- Cools a 14 W processor on a server card, in air of up to 40 °C at 2 m/s along x.
- Datum: processor's centre, x and y 0; sink's underside z 0.
- The processor's lid is 24 x 24. A soft pad, 23 x 23, lies between it and the sink.
- Two screws at (−13.8, −19.75) and (13.8, 19.75) hold it: shoulder 4.0, head 6.5. Under each head a spring, 5.9 outside and 4.5 inside, presses with 16 N. Springs must have a flat seat at z 2.
- Neighbours: port housing at x −41.7, cache socket at x 38.6, a metal port shell at y 27.7, the card's lower edge at y −28.
- Top limit z 11.4.
- At most 50 g. No moving parts.
- 50,000 a year.

Air along x suggests straight fins and an extrusion. Aluminium 6063-T6 extrudes well and keeps the sink near 34 g; copper in the same shape would be about 113 g, far over the limit.

The sink is 54 mm wide, which leaves 0.7 mm to the port shell, and 56 mm long. It is 11 mm high, just under the limit. On a 2 mm base stand 16 fins, 1 mm thick and 9 mm high. The gaps are 2.5 mm, so their depth is under four times their width and the extrusion die's tongues stay stout. The fins' sides give about 13,500 mm², against some 3,000 mm² for a bare plate of this size.

Four cross cuts, 1.5 mm wide, break the fins so that the air starts afresh on each row.

At each screw a slot 8 mm wide is milled in from the side, down to the base. It gives the spring its flat seat and clears the 6.5 mm head by 0.75 mm a side. The holes are 4.3 mm, free on the shoulder yet smaller than the spring's bore.

The part in CadQuery (millimetres):

```python
"""Heat sink."""

import cadquery as cq

SINK_SCREWS = [(55.4, 21), (83, 60.5)]
CHIP_AT = tuple(sum(v) / 2 for v in zip(*SINK_SCREWS))
SINK_L, SINK_W, SINK_H, SINK_BASE, FINS, FIN_T = 56, 54, 11, 2, 16, 1
CUTS, CUT_PITCH, CUT_W = 4, 11, 1.5
SEAT_W, SEAT_DEPTH, SEAT_R, SINK_HOLE = 8, 12, 2, 4.3
SINK_HOLES = [(x - CHIP_AT[0], y - CHIP_AT[1]) for x, y in SINK_SCREWS]

finned = (
    cq.Workplane("XY")
    .box(SINK_L, SINK_W, SINK_BASE, centered=(True, True, False))
    .rarray(1, (SINK_W - FIN_T) / (FINS - 1), 1, FINS)
    .rect(SINK_L, FIN_T)
    .extrude(SINK_H)
    .edges("|X and (not <Z)")
    .fillet(0.4)
)

# cross cuts
cross_cuts = (
    cq.Workplane("XY", origin=(0, 0, SINK_BASE))
    .rarray(CUT_PITCH, 1, CUTS, 1)
    .rect(CUT_W, SINK_W)
    .extrude(SINK_H)
)

# spring seats
seats = (
    cq.Workplane("XY", origin=(0, 0, SINK_BASE))
    .pushPoints([(x, SINK_W / 2 * y / abs(y)) for x, y in SINK_HOLES])
    .rect(SEAT_W, 2 * SEAT_DEPTH)
    .extrude(SINK_H)
    .edges("|Z")
    .fillet(SEAT_R)
)

holes = cq.Workplane("XY").pushPoints(SINK_HOLES).circle(SINK_HOLE / 2).extrude(SINK_H)

result = finned.cut(cross_cuts).cut(seats).cut(holes)
```
